This block joins a plug-in powered finger to the frame of a hand prosthesis. Datum: the finger's hinge axis; x to the fingertip, y away from the thumb, z to the palm.

- Finger's tang: 3.5 mm wide, z -3.5 to 1.7, each of these four faces held to ±0.01 mm, reaching back to x -10.4; its lower thumb-side edge has a 0.9 mm bevel. Any finger must fit any block, one way up only, with at most 0.08 mm of play.
- The finger's shoulder bears at x -5, z -5.7 to -7.3.
- An M2 x 5 screw (head 3.8 x 2 mm) enters the tang from the palm at x -7.9, tightened to 0.2 N m.
- Frame seat at x -10.6, with M2.5 threads behind it at y ±5.5, z -0.2; screw heads 4.5 x 2.5 mm.
- A wire plug that needs a round opening of 5.4 mm passes at y 4.6, z -5.8; a slit bush then springs into that opening.
- An M2.5 x 6 stop screw has its tip at x -3, y -4.3, z -5.6.
- Load: 1 N m about the hinge.
- The next block is 23 mm away.
- Sweat; 200 a year.

The fit of the tang decides the material. Fingers will be swapped, so the window must keep its size, and the stop screw needs a durable thread in a thin block. I mill it from 303 stainless, which also stands sweat.

The window is 3.54 x 5.24 mm, with each face held to ±0.01 mm. Three corners are relieved with 1.5 mm holes so that the tang's sharp edges clear them. The fourth stays round at about 1 mm, and only the bevelled edge passes it.

The lock screw pulls the tang against the window's roof. At 0.2 N m an M2 screw pulls about 500 N. The corner reliefs leave the roof a flat only 1.4 mm wide, so under the screw's head the tang meets it on two small lands, before and behind the hole. There the 0.9 mm of steel is clamped between head and tang, on 2.4 mm² in all. That makes about 210 MPa, and 303 yields at about 240, so it doesn't bend.

The block is 18 mm wide, which leaves room beside its neighbour, and 5.6 mm deep. The mounting heads sink 0.6 mm below the front face, with 2.5 mm of steel under them. A notch at the back edge lets a lever lift the block off.

The part in OpenSCAD (millimetres):

```openscad
// Knuckle block.

$fn = 96;
eps = 0.01;

LEAD_IN = 0.3;
SECTOR_T = 3.5;
SECTOR_FILLET = 1.1;
TANG_TOP = 1.7;
TANG_BOTTOM = -3.5;
TANG_PLAY = 0.04;
WINDOW_CORNER = 1.02;
BLOCK_W = 18;
BLOCK_FRONT = -5;
BLOCK_BACK = -10.6;
BLOCK_OUTLINE = [[BLOCK_FRONT, 4.1], [BLOCK_BACK, 5.1], [BLOCK_BACK, -11.2], [-9, -11.2], [BLOCK_FRONT, -7.8]];
BLOCK_NOTCH = [-8.4, 2.9, 8, 2.2];  // front, both sides and floor of the notch that a lever lifts the block by
BLOCK_LEDGE = [-6, 3.7];  // back and floor of the step along its front edge
CORNER_RELIEF_D = 1.5;
CORNER_RELIEF_IN = 0.5;
LOCK_X = -7.9;
LOCK_SEAT = 2.6;
LOCK_HOLE = 2.2;
LOCK_BORE = 4.2;
MOUNT_Y = 5.5;
MOUNT_Z = -0.2;
MOUNT_SEAT = -8.1;
MOUNT_HOLE = 2.7;
MOUNT_BORE = 4.8;
BLOCK_WIRE_Z = -5.8;
BLOCK_WIRE_D = 5.4;  // passes the finger's plug
STOP_AT = [-3, -4.3, -5.6];
STOP_D = 2.5;
WIRE_Y = 4.6;

// The window's three relieved corners; the fourth is the key.
TANG_LEFT = -SECTOR_T / 2 + CORNER_RELIEF_IN;
TANG_RIGHT = SECTOR_T / 2 - CORNER_RELIEF_IN;
TANG_CORNERS = [
    [TANG_LEFT, TANG_TOP - CORNER_RELIEF_IN],
    [TANG_RIGHT, TANG_BOTTOM + CORNER_RELIEF_IN],
    [TANG_RIGHT, TANG_TOP - CORNER_RELIEF_IN]
];

module rounded_rectangle(size, r) {
    offset(r = r)
        square([size[0] - 2 * r, size[1] - 2 * r], center = true);
}

// Extrudes a YZ profile along x, from one x to another.
module extrude_x(from, to) {
    translate([from, 0, 0])
        rotate([90, 0, 90])
            linear_extrude(to - from)
                children();
}

module mount_circles(d) {
    for (side = [-1, 1])
        translate([side * MOUNT_Y, MOUNT_Z])
            circle(d = d);
}

module notch_outline() {
    front = BLOCK_NOTCH[0];
    left = BLOCK_NOTCH[1];
    right = BLOCK_NOTCH[2];
    translate([front - 3, (left + right) / 2])
        rounded_rectangle([6, right - left], SECTOR_FILLET);
}

// A gap in the front face, 1 mm deep, for the finger's arm between tang and hinge.
module ledge_gap() {
    translate([0, BLOCK_LEDGE[1]])
        rounded_rectangle([SECTOR_T + 2 * LEAD_IN, 2 * BLOCK_LEDGE[1]], SECTOR_FILLET);
}

module through_holes() {
    translate([0, (TANG_TOP + TANG_BOTTOM) / 2])
        rounded_rectangle([SECTOR_T + TANG_PLAY, TANG_TOP - TANG_BOTTOM + TANG_PLAY], WINDOW_CORNER);
    for (corner = TANG_CORNERS)
        translate(corner)
            circle(d = CORNER_RELIEF_D);
    mount_circles(MOUNT_HOLE);
    translate([WIRE_Y, BLOCK_WIRE_Z])
        circle(d = BLOCK_WIRE_D);
    translate([STOP_AT[1], STOP_AT[2]])
        circle(d = STOP_D);
}

module block() {
    difference() {
        rotate([90, 0, 0])
            linear_extrude(BLOCK_W, center = true)
                polygon(BLOCK_OUTLINE);

        extrude_x(BLOCK_BACK - eps, 0)
            through_holes();
        extrude_x(MOUNT_SEAT, 0)
            mount_circles(MOUNT_BORE);

        translate([LOCK_X, 0, LOCK_SEAT]) {
            cylinder(d = LOCK_BORE, h = 4);
            translate([0, 0, -2])
                cylinder(d = LOCK_HOLE, h = 2 + eps);
        }

        translate([0, 0, BLOCK_NOTCH[3]])
            linear_extrude(4)
                notch_outline();

        translate([BLOCK_LEDGE[0], -BLOCK_W / 2 - eps, BLOCK_LEDGE[1]])
            cube([2, BLOCK_W + 2 * eps, 2]);
        extrude_x(BLOCK_LEDGE[0], BLOCK_LEDGE[0] + 2)
            ledge_gap();
    }
}

block();
```
